This lid closes a hose feeder and holds the upper ends of its shafts. Datum is the midpoint between two vertical shafts 279 mm apart; "forward" is toward the pinch rollers. Each shaft brings a 6004 bearing, 20 x 42 x 12 mm, pressed onto it. A 20 mm pivot pin stands 112 mm forward. The lid rests on two 12 mm end walls, centred 220 mm to either side, reaching from 66 mm back to 84 mm forward. They have M6 threads 46 mm back and 64 mm forward, and 5 mm dowels 9 mm forward. One shaft gets a cap with three M5 screws on a 55 mm circle. A reducer on the other shaft needs M8 threads 42 mm back at 62 mm to either side, and 42 mm forward at 62 mm outward. It reacts 45 N m. The pin pulls forward with 1,250 N, each bearing back with 625 N. The lid must lift off by hand. 25 a year; wet.

The lid holds two bearings and a pivot in line, and comes off whenever a driven roller is changed. I laser-cut it from 15 mm 6061 plate, then bore the seats and ream the dowel holes on the mill, since these set the alignment. The other holes are drilled in a jig, and the pivot's is reamed to 20 mm.

The seats are 12 mm deep from below. This leaves a 3 mm lip round a 36 mm opening, which backs the outer ring and lets the shaft through. They are bored to 42.015 mm, a slip fit, so the bearings stay on their shafts when the lid is lifted. Dowel holes of 5.03 mm bring it back to the same place.

An ear carries the pivot pin beyond the box. Beside the hole 23 mm of its width remains, so 1,250 / (23 x 15) gives 3.6 MPa. The 15 mm thickness also has room for the reducer's M8 x 20 screws, which pass through its 8 mm foot and reach 12 mm into the lid: one and a half diameters of thread.

CAD program (CadQuery, mm):

```python
"""Top deck: the lid. The origin lies 46 mm forward of the midpoint between the shafts, at half the plate's thickness; x runs forward, y toward the reducer's shaft and z up."""

import math
import cadquery as cq

BOX_LEFT = -112
BOX_RIGHT = 38
BOX_L = 452
DECK_T = 15
DECK_L = BOX_L + 4
END_T = 12
DECK_SCREWS = [(x, s * (BOX_L - END_T) / 2) for x in (-92, 18) for s in (-1, 1)]
DECK_DOWEL, DECK_DOWELS = (5, 16), [((BOX_LEFT + BOX_RIGHT) / 2, s * (BOX_L - END_T) / 2) for s in (-1, 1)]  # they keep the two decks' bearing seats in line
HOSE_X = 15
DRIVE_R = 61
FEED_X = HOSE_X - DRIVE_R
FEED_Y = 139.5
CAP_PCD = 55
REDUCER_BOLTS = [(-42, -62), (-42, 62), (42, 62)]
PIVOT_X = 66
PIVOT_D = 20
M5 = (5, 0.8)
M8 = (8, 1.25)
CLEAR = {4: 4.5, 5: 5.5, 6: 6.6, 8: 9, 10: 11, 12: 13}
B6004 = (20, 42, 12, 27)


def polar(r, degrees):
    return r * math.cos(math.radians(degrees)), r * math.sin(math.radians(degrees))


FEED_AXES = [(FEED_X, -FEED_Y), (FEED_X, FEED_Y)]
CAP_SCREWS = [polar(CAP_PCD / 2, 120 * k) for k in range(3)]
SEAT_HOLE, SEAT = 36, B6004[1] + 0.015  # H7: the bearings are pressed on the shafts only, so a deck lifts off by hand
DOWEL_SLIP = DECK_DOWEL[0] + 0.03
CAP_HOLES = [(FEED_X + u, -FEED_Y + v) for u, v in CAP_SCREWS]
REDUCER_HOLES = [(FEED_X + x, FEED_Y + y) for x, y in REDUCER_BOLTS]
PIVOT_EAR = [(BOX_RIGHT, -24), (PIVOT_X + 19, -20), (PIVOT_X + 19, 20), (BOX_RIGHT, 24)]

# the plate and its pivot ear
plate = (
    cq.Workplane("XY", origin=(0, 0, DECK_T / 2))
    .polyline([(BOX_LEFT, DECK_L / 2), (BOX_LEFT, -DECK_L / 2), (BOX_RIGHT, -DECK_L / 2), *PIVOT_EAR, (BOX_RIGHT, DECK_L / 2)])
    .close()
    .extrude(-DECK_T)
)
plate = plate.edges("|Z and >X").fillet(16)
plate = plate.edges(cq.selectors.BoxSelector((BOX_RIGHT - 1, -25, -1), (BOX_RIGHT + 1, 25, 1))).fillet(8)

# bearing seats, open to the underside
seats = (
    cq.Workplane("XY", origin=(0, 0, -DECK_T / 2))
    .pushPoints(FEED_AXES)
    .circle(SEAT / 2)
    .extrude(B6004[2])
)
plate = plate.cut(seats)
plate = plate.faces("<Z").edges(cq.selectors.RadiusNthSelector(-1)).chamfer(0.5)

# through holes, from the top face
result = (
    plate
    .pushPoints(FEED_AXES).hole(SEAT_HOLE)
    .pushPoints(DECK_DOWELS).hole(DOWEL_SLIP)
    .pushPoints(DECK_SCREWS).hole(CLEAR[6])
    .pushPoints([(PIVOT_X, 0)]).hole(PIVOT_D)
    .pushPoints(CAP_HOLES).hole(M5[0])
    .pushPoints(REDUCER_HOLES).hole(M8[0])
)
```
